A belt drive runs on the far side of a robot's forearm, and this part covers it. Datum: the wrist axis where it meets the forearm's machined side face; x runs rearward, z up. The face is a long oval with round ends centred at x 0 and 297, 103 mm high.

Above the face stand a 38 mm belt guide with its screw at x 0 and a 35 mm pulley with its shaft end at x 157.5, each 14 mm high, and the belt between them. M4 threads, 13 mm deep, lie at radius 45.5 round x 0, every 45° except straight rearward, and at x 190, z ±45.5 and x 329, z ±32. The cover must keep out dust and splashes, survive knocks from workpieces, and come off whenever the belt is tensioned. 200 a year.

Knocks and eleven screws call for a stiff shell, so I cast it in A356 with 4 mm walls. Sand suits 200 a year without a die. The outline follows the forearm at 104 mm high. The cover is 21 mm deep, which leaves 17 mm inside and 3 mm over the pulleys. Its sides rise 11 mm and then slope in to a 78 mm wide top, so a workpiece slides off instead of catching.

Each screw has a solid post inside, and a 7.5 mm counterbore sinks its head to 9 mm above the joint. An M4 × 20 then holds 11 mm of thread. The joint face is milled flat and closes on liquid gasket, and the outside is powder coated.

Nine of the counterbores come out on the slope, where a plain chamfering pass can't follow their rims. Those are deburred by hand before coating.

The model, in FreeCAD:

```python
"""Far cover. The origin is the brief's datum, but here x runs rearward, y down and z out of the forearm's face."""

import math
import FreeCAD as App
import Part
from FreeCAD import Vector


def polar(r, angle):
    return (r * math.cos(math.radians(angle)), r * math.sin(math.radians(angle)))


CLEAR = {3: 3.4, 4: 4.5, 5: 5.5, 6: 6.6, 8: 9, 10: 11, 12: 13.5}
ALLOY_STOCK = 2
FORK_L = 297
FORK_H = 106
COVER_H, COVER_SIDE, COVER_TOP, COVER_WALL, COVER_GRIP = 21, 11, 78, 4, 9
COVER_R = 45.5
COVER_SPOTS = [polar(COVER_R, a) for a in range(45, 360, 45)]
TAIL_SPOTS = [(190, COVER_R), (190, -COVER_R), *[(FORK_L + x, z) for x, z in (polar(COVER_R, 45), polar(COVER_R, -45))]]  # far cover
TIE_SPOTS = [(214, 0), (326, 0)]  # two posts that stay undrilled here: the cover on the forearm's other side is the same casting, and takes screws there from inside


def boss(x, y, d, z0, z1, draft=0):
    """A round boss along z, d across at z0."""
    top_d = d - 2 * (z1 - z0) * math.tan(math.radians(draft))
    return Part.makeCone(d / 2, top_d / 2, z1 - z0, Vector(x, y, z0))


def level(part, z):
    """The edges that lie in the plane at height z."""
    return [e for e in part.Edges if all(abs(v.Z - z) < 0.01 for v in e.Vertexes)]


def fork_outline(height, z):
    r = height / 2
    return Part.Wire([
        Part.LineSegment(Vector(0, -r, z), Vector(FORK_L, -r, z)).toShape(),
        Part.Arc(Vector(FORK_L, -r, z), Vector(FORK_L + r, 0, z), Vector(FORK_L, r, z)).toShape(),
        Part.LineSegment(Vector(FORK_L, r, z), Vector(0, r, z)).toShape(),
        Part.Arc(Vector(0, r, z), Vector(-r, 0, z), Vector(0, -r, z)).toShape(),
    ])


def cover_shell(wall):
    """The cover's outside, or with a wall the hollow inside it."""
    rows = [(FORK_H - 2 - 2 * wall, -ALLOY_STOCK), (FORK_H - 2.6 - 2 * wall, COVER_SIDE - wall / 2), (COVER_TOP - wall, COVER_H - wall)]
    shell = Part.makeLoft([fork_outline(height, z) for height, z in rows], True, True)
    return shell.makeFillet(3, level(shell, rows[1][1]) + level(shell, rows[2][1]))


def side_cover_casting():
    posts = [boss(x, y, 10, -ALLOY_STOCK, COVER_H, draft=-4) for x, y in COVER_SPOTS + TAIL_SPOTS + TIE_SPOTS]
    hollow = cover_shell(COVER_WALL).cut(posts)
    return cover_shell(0).cut(hollow)


def cover_holes(spots):
    holes = []
    for x, y in spots:
        holes.append(Part.makeCylinder(CLEAR[4] / 2, COVER_GRIP + 1, Vector(x, y, 0)))
        holes.append(Part.makeCylinder(7.5 / 2, COVER_H - COVER_GRIP, Vector(x, y, COVER_GRIP)))
    return holes


cover = side_cover_casting()

# Face off the stock below z = 0
stock = Part.makeBox(FORK_L + FORK_H, FORK_H, ALLOY_STOCK + 1, Vector(-FORK_H / 2, -FORK_H / 2, -ALLOY_STOCK - 1))
cover = cover.cut(stock)

for hole in cover_holes(COVER_SPOTS + TAIL_SPOTS):
    cover = cover.cut(hole)

result = cover
Part.show(result)
```
